Design the upper housing of a small steering servo, 30,000 a year. It closes the gear room, holds the gears' upper bearings and carries the servo in its chassis. Heights count from the servo's underside, x and y from its centre; the cover starts at 10.1.

- Chassis: opening 41.5 × 21, mounting face at 16, four 4.6 mm holes on 49.5 × 10.
- Output: 6 mm shaft at (11.25, 0), in a 10 × 2.5 mm bearing from height 21.6.
- Bushes: 2.8 × 1.8 mm at (1.9, 2.4), 2.5 × 1.4 mm at (−4.9, 3.1) and (−6.9, −3.4), lower faces at 22.8, 22.5 and 22.8.
- Locating pegs: 1.5 mm, tips at 21.3 and 15.0, at (−14.2, 7.3) and (2.8, −8.0).
- Screws: 2 mm, from below at (±18, ±7.7), tips at 19.4.
- Deck: it carries the pegs. Its top is at 11.0, and the cover must clamp it onto the middle case, whose rim is at 10.0. Its motor hood, 17.4 mm across at (−11.7, 0) but cut off at x = −15.3, rises to 17.3; past the cut the bare motor, 15 mm across on the same axis, rises to 16.1.
- Gears to clear: the output's wheel, 16 mm across, from 12.95 to 17.95. On the bushes' axes, in the order above, wheels of 11.2, 11.2 and 9.4 mm, from 18.3 to 21.1, 21.45 to 22.45 and 19.2 to 20.2; their journals end at 24.5, 24.15 and 24.1.
- Label: 10.4 × 15.6 mm, 0.1 mm thick, sunk into the top at (−11.2, 0).
- End stop: a 2 mm pin, 5.3 mm from the output axis, reaches up to 20.95. It must be stopped 95° either side of +x, pressing with 202 N.

The gear centres depend on how the seats lie to each other, so one mould core forms them all, in PA6-GF30. Side walls are 1.1 mm at the rim and end walls 0.84 mm. The outer walls have 1.5° of draft, except on the ends below the ears, and the core's walls 0.5°.

Three crush ribs in each socket centre the pegs. Three more on the bearing's shoulder take up its end play. The screws form their threads in corner columns, over about 7.8 mm.

The stop posts set the hardest load. Each cradles the pin and is solid out to 7.7 mm from the axis, then cored against sink. A 1 mm rib, 0.3 mm outside the pin's path, ties it to the corner column. I estimate 98 MPa of tension there, against about 110 MPa for damp material, so it needs a test.

The ears are 2.2 mm thick, each with a rib toward the body. The roof rises locally over the bushes and the output's bearing, and in an 11.8 × 17 mm platform for the label, and stays low elsewhere.

The model, in CadQuery:

```python
"""Top cover."""

import math
import cadquery as cq

LENGTH, WIDTH, CORNER = 40.9, 20.3, 1.1
SEAM_HIGH = 10.0
SEAM_GAP = 0.1  # under the top cover's rim, so that the screws clamp the deck first
DRAFT, COVER_DRAFT, CORE_DRAFT = 1.0, 1.5, 0.5
ROOT_R = 0.3  # in the mouldings' inside corners
ROOF, EAVES, ROOF_FLAT, ROOF_EDGE = 24.3, 22.9, (-4.0, 10.5), 0.65
EAR_Z, EAR_T, EAR_TIP, EAR_W = 16.0, 2.2, 27.3, 18.3
MOUNT_PITCH, MOUNT_D, MOUNT_SLOT = (49.5, 10.0), 4.6, 3.3  # standard-size servo mounting pattern
RIB_W, RIB_H, RIB_TIP = 1.7, (1.4, 0.8), 24.6  # high at the wall, and at the tip
TURRET_TOP, TURRET_D, TURRET_LEDGE, TURRET_FOOT, TURRET_HOLE = 25.3, 9.8, 10.5, 15.0, 6.3
PLATFORM_X, PLATFORM, PLATFORM_TOP, PLATFORM_DRAFT = -11.2, (11.8, 17.0), 25.2, 12
LABEL = (10.4, 15.6)
LABEL_R = 1.0
LABEL_Z = 25.0
BOSS_D, BOSS_TOP, BUMP_D, BUMP_AT = 3.6, 25.4, 2.8, (-4.6, 3.1)
WALL, END_WALL, CEILING, HEADROOM = 1.1, 1.0, 23.1, 23.6
SCREW_PITCH = (36.0, 15.4)
SCREW_HOLE = 2.2
SCREW_PILOT = 1.7
SCREW_BOSS = 1.9
SLIP = 0.05  # a side, where case parts locate each other
STAGES = [(0.3, 9, 30, 5.85), (0.3, 9, 36, 6.75), (0.3, 9, 36, 6.75), (0.4, 10, 38, 9.7)]
CENTRES = [centres for *_, centres in STAGES]
OUTPUT_X, MOTOR_X = 11.25, -11.7
THIRD_AXIS_ANGLE, SECOND_AXIS_ANGLE = 165.5, 174.5
PINION_Z = {1: (19.2, 22.7), 2: (18.05, 22.45), 3: (12.85, 21.1)}
JOURNALS = {1: (1.4, 1.4), 2: (1.7, 1.7), 3: (2.1, 3.4)}
SMALL_BUSH, PIN_BUSH = (1.2, 2.5, 1.4), (2.0, 2.8, 1.8)  # bore, outside, length
BUSHES = {1: SMALL_BUSH, 2: SMALL_BUSH, 3: PIN_BUSH}
END_FLOAT = 0.15
BUSH_PROUD, BUSH_WALL, BUSH_GRIP = 0.1, 0.9, 0.03  # beyond its boss; the nylon round it; its interference there
BEARING = (6.0, 10.0, 2.5)
UPPER_BEARING_Z = 21.6
END_PLAY, END_RIB = 0.1, 0.3  # over the upper bearing, and the width of the three crush ribs that take it up
OUTPUT_Z = 12.95
OUTPUT_W = 5.0
CRUSH = 0.04
CRUSH_R = 0.25
STOP_R = 5.3
STOP_D = 2.0
STOP_SWING = 95
STOP_POST = 3.0
STOP_CORE, STOP_TIE = 7.7, (6.6, 1.0)  # where the posts' coring starts; their tie ribs, off the centre line and thick
DECK_T = 1.0
HOOD_T = 1.2
PEGS, PEG_D, PEG_L = [(-14.2, 7.3), (2.8, -8.0)], 1.5, 4.0  # on hood and deck, they dowel the top cover
MOTOR_FACE = 16.1


def polar(origin, radius, angle):
    return origin[0] + radius * math.cos(math.radians(angle)), origin[1] + radius * math.sin(math.radians(angle))


def bearing_to(a, b):
    return math.degrees(math.atan2(b[1] - a[1], b[0] - a[0]))


def apex(a, b, from_a, from_b):
    """The point at those distances from a and b, to the right of the line from a to b."""
    base = math.dist(a, b)
    return polar(a, from_a, bearing_to(a, b) - math.degrees(math.acos((from_a**2 + base**2 - from_b**2) / (2 * from_a * base))))


AXES = {0: (MOTOR_X, 0), 4: (OUTPUT_X, 0)}
AXES[3] = polar(AXES[4], CENTRES[3], THIRD_AXIS_ANGLE)
AXES[2] = polar(AXES[3], CENTRES[2], SECOND_AXIS_ANGLE)
AXES[1] = apex(AXES[0], AXES[2], CENTRES[0], CENTRES[1])  # under the label platform
SCREWS = [(i * SCREW_PITCH[0] / 2, j * SCREW_PITCH[1] / 2) for i in (-1, 1) for j in (-1, 1)]
ROOM = (LENGTH - 2 * END_WALL, WIDTH - 2 * WALL)
DECK_TOP, HOOD_TOP = SEAM_HIGH + DECK_T, MOTOR_FACE + HOOD_T
RIM_Z, PEG_Z = SEAM_HIGH + SEAM_GAP, (HOOD_TOP, DECK_TOP)
JOURNAL_ENDS = {k: (start - JOURNALS[k][0], end + JOURNALS[k][1]) for k, (start, end) in PINION_Z.items()}
BUSH_FACES = {k: (start - END_FLOAT / 2, (JOURNAL_ENDS[k][1] - PIN_BUSH[2] if k == 3 else end) + END_FLOAT / 2) for k, (start, end) in PINION_Z.items()}


def lean(height, angle):
    return height * math.tan(math.radians(angle))


def roof_line(drop=0.0):
    """The top cover seen from the side: flat in the middle, curving down to the motor end and sloping to the output end."""
    end, top, low = LENGTH / 2, ROOF - drop, EAVES - drop
    slope = math.atan2(top - low, end - ROOF_FLAT[1])
    blend = 10 * math.tan(slope / 2)  # a 10 mm radius between flat and slope
    return (
        cq.Workplane("XZ")
        .moveTo(-end, SEAM_HIGH)
        .lineTo(end, SEAM_HIGH)
        .lineTo(end, low)
        .lineTo(ROOF_FLAT[1] + blend * math.cos(slope), top - blend * math.sin(slope))
        .tangentArcPoint((ROOF_FLAT[1] - blend, top), relative=False)
        .lineTo(ROOF_FLAT[0], top)
        .tangentArcPoint((-end, low), relative=False)
        .close()
    )


def roof_rim(solid, eaves):
    """The edges in which a roof meets its walls."""
    high = solid.edges().filter(lambda e: e.BoundingBox().zmin > eaves - 0.1)
    return high.filter(lambda e: e.BoundingBox().ylen < WIDTH / 2 or abs(e.Center().x) > ROOM[0] / 2 - WALL)


def rounded(x, y, r):
    """A rectangle with round corners."""
    return cq.Sketch().rect(x, y).vertices().fillet(r)


def drafted(outline, root, tip, angle=DRAFT):
    """An outline extruded from one height to another, its sides leaning in on the way (out, if the angle is negative)."""
    return cq.Workplane("XY", origin=(0, 0, root)).placeSketch(outline).extrude(tip - root, taper=angle)


def block(x, y, root):
    """A sharp-cornered block of that size at its root's height, which widens up to the roof."""
    grow = lean(ROOF - root, CORE_DRAFT)
    return drafted(cq.Sketch().rect(x + 2 * grow, y + 2 * grow), ROOF, root, CORE_DRAFT)


def post(at, diameter, root, tip):
    """A round boss with draft and a radius at its root, from the root's height to the tip's."""
    r, rise = diameter / 2, math.copysign(ROOT_R, tip - root)
    return (
        cq.Workplane("XZ")
        .moveTo(0, root)
        .lineTo(r + ROOT_R, root)
        .threePointArc((r + 0.318 * ROOT_R, root + 0.318 * rise), (r, root + rise))
        .lineTo(r - lean(abs(tip - root - rise), DRAFT), tip)
        .lineTo(0, tip)
        .close()
        .revolve(360, (0, 0, 0), (0, 1, 0))
        .translate((*at, 0))
    )


def turned(at, *profile):
    """A solid of revolution about a vertical axis, from (radius, z) corners."""
    return cq.Workplane("XZ").polyline(profile).close().revolve(360, (0, 0, 0), (0, 1, 0)).translate((*at, 0))


def seat(at, diameter, mouth, bottom, lead=0.15):
    """A straight bore with a lead-in at its mouth."""
    way, r = math.copysign(1, bottom - mouth), diameter / 2
    return turned(at, (0, mouth), (r + lead, mouth), (r, mouth + way * lead), (r, bottom), (0, bottom))


def bush_boss(k, end, root):
    """The boss for gear k's lower (0) or upper (1) bush, which stands a little proud of it as the thrust face."""
    return post(AXES[k], BUSHES[k][1] + 2 * BUSH_WALL, root, BUSH_FACES[k][end] + (2 * end - 1) * BUSH_PROUD)


def bush_seat(k, end, past):
    """The bush stops on the seat's floor; a smaller hole, to so far past the journal's tip, takes that tip."""
    (bore, outside, length), face, way = BUSHES[k], BUSH_FACES[k][end], 2 * end - 1
    room = seat(AXES[k], outside - BUSH_GRIP, face + way * BUSH_PROUD, face + way * length)
    if way * (JOURNAL_ENDS[k][end] - face) > length:
        room = room.union(seat(AXES[k], bore + 2 * SLIP, face, JOURNAL_ENDS[k][end] + way * past))
    return room


def top_cover_skin():
    skin = drafted(rounded(LENGTH, WIDTH, CORNER), RIM_Z, ROOF + 1, COVER_DRAFT)
    skin = skin.intersect(roof_line().extrude(WIDTH, both=True))
    skin = roof_rim(skin, EAVES).fillet(ROOF_EDGE)

    # under the ears the end walls lean the other way, with the core
    under = LENGTH / 2 - 0.1
    skin = skin.union(
        cq.Workplane("XY", origin=(0, 0, RIM_Z)).box(LENGTH, EAR_W, EAR_Z - RIM_Z, centered=(True, True, False))
    )
    skin = skin.cut(
        cq.Workplane("XZ")
        .polyline([(under - lean(EAR_Z - SEAM_HIGH, 0.6), SEAM_HIGH), (EAR_TIP, SEAM_HIGH), (EAR_TIP, EAR_Z), (under, EAR_Z)])
        .close()
        .extrude(EAR_W / 2, both=True)
        .mirror("YZ", union=True)
    )

    # ears, each with two open holes and a rib
    mouths = cq.selectors.BoxSelector((EAR_TIP - 0.01, -7, -1), (EAR_TIP + 0.01, 7, 1)) + cq.selectors.BoxSelector(
        (-EAR_TIP - 0.01, -7, -1), (-EAR_TIP + 0.01, 7, 1)
    )
    plan = (
        rounded(2 * EAR_TIP, EAR_W, 0.9)
        .reset()
        .rarray(2 * EAR_TIP, MOUNT_PITCH[1], 2, 2)
        .rect(MOUNT_D, MOUNT_SLOT, mode="s")
        .reset()
        .vertices(mouths)
        .fillet(0.3)
    )
    holes = (
        cq.Workplane("XY", origin=(0, 0, EAR_Z))
        .rarray(*MOUNT_PITCH, 2, 2)
        .circle(MOUNT_D / 2)
        .extrude(EAR_T, taper=-DRAFT)
    )
    skin = skin.union(drafted(plan, EAR_Z, EAR_Z + EAR_T).cut(holes))

    foot = EAR_Z + EAR_T
    rib = (
        cq.Workplane("XY", origin=(0, 0, foot))
        .slot2D(2 * RIB_TIP, RIB_W)
        .extrude(2 * RIB_H[0], taper=3)
        .intersect(
            cq.Workplane("XZ")
            .polyline([(ROOM[0] / 2, foot), (RIB_TIP, foot), (RIB_TIP, foot + RIB_H[1]), (ROOM[0] / 2, foot + RIB_H[0])])
            .close()
            .extrude(RIB_W, both=True)
        )
    )
    rib = (
        rib.edges()
        .filter(lambda e: e.BoundingBox().zmin > foot + RIB_H[1] / 2 and e.Center().x > LENGTH / 2)
        .fillet(0.25)
    )
    skin = skin.union(rib.mirror("YZ", union=True))

    # turret over the upper bearing
    skin = skin.union(
        turned(
            AXES[4],
            (0, EAVES),
            (TURRET_FOOT / 2, EAVES),
            (TURRET_LEDGE / 2, TURRET_TOP - 0.35),
            (TURRET_D / 2 + 0.1, TURRET_TOP - 0.3),
            (TURRET_D / 2, TURRET_TOP),
            (0, TURRET_TOP),
        )
    )

    # label platform, with the bump over the second gear's bush; boss over the third gear's
    x, y, r = PLATFORM[0] / 2, PLATFORM[1] / 2, 1.5
    bump_x, bump_y, bump_r, blend = BUMP_AT[0] - PLATFORM_X, BUMP_AT[1], BUMP_D / 2, 0.6
    skin = skin.union(
        cq.Workplane("XY", origin=(PLATFORM_X, 0, PLATFORM_TOP))
        .moveTo(r - x, -y)
        .lineTo(x - r, -y)
        .tangentArcPoint((x, r - y), relative=False)
        .lineTo(x, bump_y - bump_r - blend)
        .tangentArcPoint((x + blend, bump_y - bump_r), relative=False)
        .lineTo(bump_x, bump_y - bump_r)
        .threePointArc((bump_x + bump_r, bump_y), (bump_x, bump_y + bump_r))
        .lineTo(x + blend, bump_y + bump_r)
        .tangentArcPoint((x, bump_y + bump_r + blend), relative=False)
        .lineTo(x, y - r)
        .tangentArcPoint((x - r, y), relative=False)
        .lineTo(r - x, y)
        .tangentArcPoint((-x, y - r), relative=False)
        .lineTo(-x, r - y)
        .tangentArcPoint((r - x, -y), relative=False)
        .close()
        .extrude(EAVES - PLATFORM_TOP, taper=-PLATFORM_DRAFT)
    )
    skin = skin.union(
        turned(AXES[3], (0, HEADROOM), (BOSS_D / 2 + 0.15, HEADROOM), (BOSS_D / 2, BOSS_TOP), (0, BOSS_TOP))
    )
    for top in (BOSS_TOP, PLATFORM_TOP):
        skin = skin.faces("|Z").filter(lambda f: abs(f.Center().z - top) < 0.01).edges().fillet(0.3)
    label = drafted(rounded(LABEL[0] + 0.2, LABEL[1] + 0.2, LABEL_R + 0.1), LABEL_Z, PLATFORM_TOP, -5)
    return skin.cut(label.translate((PLATFORM_X, 0, 0)))


def stop_posts():
    """The two posts that cradle the stop pin, each tied to its corner column."""
    foot = OUTPUT_Z + OUTPUT_W + 0.45
    height = ROOF - foot
    grow = lean(height, CORE_DRAFT)
    length, middle = (WIDTH - BEARING[1]) / 2 - 0.5, STOP_D / 4 + STOP_POST / 2
    coring = (  # cored toward the wall, against sink
        cq.Workplane("XY", origin=(STOP_CORE + WIDTH / 4, middle, foot))
        .rect(WIDTH / 2, STOP_POST / 2)
        .extrude(height, taper=CORE_DRAFT)
    )
    cradle = (
        block(length, STOP_POST, foot)
        .translate((BEARING[1] / 2 + 0.2 + length / 2, middle, 0))
        .cut(coring)
        .rotate((0, 0, 0), (0, 0, 1), STOP_SWING)
        .translate((*AXES[4], 0))
    )

    # a rib outside the pin's way ties each post to its corner column
    def flank(y):
        """Where the post's side toward the pin is, at the roof."""
        swing = math.radians(STOP_SWING)
        return OUTPUT_X + (y * math.cos(swing) - STOP_D / 4 + grow) / math.sin(swing)

    start, end = OUTPUT_X - STOP_POST / 2, SCREW_PITCH[0] / 2
    low, high = STOP_TIE[0] - grow, sum(STOP_TIE) + grow
    corner = (flank(low), low)
    tie = (
        cq.Sketch()
        .polygon([(start, STOP_R), (flank(STOP_R), STOP_R), corner, (end, low), (end, high), (start, high), (start, STOP_R)])
        .vertices(cq.selectors.NearestToPointSelector((*corner, 0)))
        .fillet(ROOT_R - grow)
    )
    pin = (
        cq.Workplane("XY", origin=(*polar(AXES[4], STOP_R, STOP_SWING), foot))
        .circle(STOP_D / 2 + SLIP)
        .extrude(height, taper=CORE_DRAFT)
    )
    return cradle.union(drafted(tie, ROOF, foot, CORE_DRAFT)).cut(pin).mirror("XZ", union=True)


def gear_room():
    """The hollow of the top cover, less all that stands in it"""
    room = drafted(rounded(*ROOM, 0.5), SEAM_HIGH, CEILING, CORE_DRAFT)
    room = room.intersect(roof_line(WALL).extrude(WIDTH, both=True))
    room = roof_rim(room, EAVES - WALL).fillet(ROOT_R)
    room = room.union(
        drafted(rounded(PLATFORM[0] - 4, PLATFORM[1] - 2.6, 1), EAVES - 2 * WALL, HEADROOM).translate((PLATFORM_X - 1, 0, 0))
    )

    # corner columns for the case screws; their ends clamp the deck on the middle case
    columns = (
        cq.Sketch()
        .rarray(SCREW_PITCH[0] + 2 * SCREW_BOSS, SCREW_PITCH[1] + 2 * SCREW_BOSS, 2, 2)
        .rect(4 * SCREW_BOSS, 4 * SCREW_BOSS)
        .reset()
        .vertices()
        .fillet(SCREW_BOSS)
    )
    room = room.cut(drafted(columns, DECK_TOP, ROOF, -CORE_DRAFT))

    # sockets, in which three crush ribs centre the deck's pegs; joined to the side walls, the first also to its corner column
    for (x, y), foot, reach in zip(PEGS, PEG_Z, (2 * PEG_D, 0)):
        r, mouth = PEG_D / 2 + SLIP, foot + END_FLOAT
        socket = drafted(rounded(2 * PEG_D + reach, 4 * PEG_D, 0.9 * PEG_D), mouth, ROOF, -CORE_DRAFT)
        room = room.cut(socket.translate((x - reach / 2, y + math.copysign(PEG_D, y), 0)))
        room = room.union(
            turned(
                (x, y),
                (0, mouth),
                (r + 0.25, mouth),
                (r, mouth + 0.25),
                (r, foot + PEG_L),
                (r - 0.1, EAVES - WALL),
                (0, EAVES - WALL),
            )
        )
        room = room.cut(
            cq.Workplane("XY", origin=(x, y, mouth + 0.3))
            .polarArray(PEG_D / 2 - CRUSH + CRUSH_R, 90, 360, 3)
            .circle(CRUSH_R)
            .extrude(ROOF - mouth)
        )

    # ring round the upper bearing, and the two posts that cradle the stop pin
    room = room.cut(post(AXES[4], BEARING[1] + 2.4, ROOF, UPPER_BEARING_Z))
    room = room.cut(stop_posts())
    # the ring joins both ribs, and leaves no slit
    room = room.cut(block(2 * STOP_POST, 2 * STOP_TIE[0] + STOP_TIE[1], UPPER_BEARING_Z).translate((*AXES[4], 0)))

    # bosses and seats for the upper bushes; the third gear's journal thrusts on the floor of its seat
    for k in BUSHES:
        room = room.cut(bush_boss(k, 1, ROOF)).union(bush_seat(k, 1, END_FLOAT / 2))

    # the upper bearing's seat; three ribs on its shoulder crush, and leave the output no end play
    shoulder = UPPER_BEARING_Z + BEARING[2] + END_PLAY
    room = room.union(seat(AXES[4], BEARING[1], UPPER_BEARING_Z, shoulder, 0.3))
    room = room.cut(
        cq.Workplane("XY", origin=(*AXES[4], shoulder))
        .polarArray(BEARING[1] / 2, 0, 360, 3)
        .rect(1.2, END_RIB)
        .extrude(-(END_PLAY + CRUSH))
    )
    for radius, top in ((BEARING[1] / 2 - 1, shoulder + 0.15), (TURRET_HOLE / 2, TURRET_TOP)):
        room = room.union(cq.Workplane("XY", origin=(*AXES[4], OUTPUT_Z)).circle(radius).extrude(top - OUTPUT_Z))

    for at in SCREWS:
        room = room.union(
            turned(
                at,
                (0, DECK_TOP),
                (SCREW_HOLE / 2, DECK_TOP),
                (SCREW_PILOT / 2 + 0.04, DECK_TOP + 0.6),
                (SCREW_PILOT / 2 - 0.06, EAVES - WALL),
                (0, EAVES - WALL),
            )
        )
    return room


result = top_cover_skin().cut(gear_room())
```
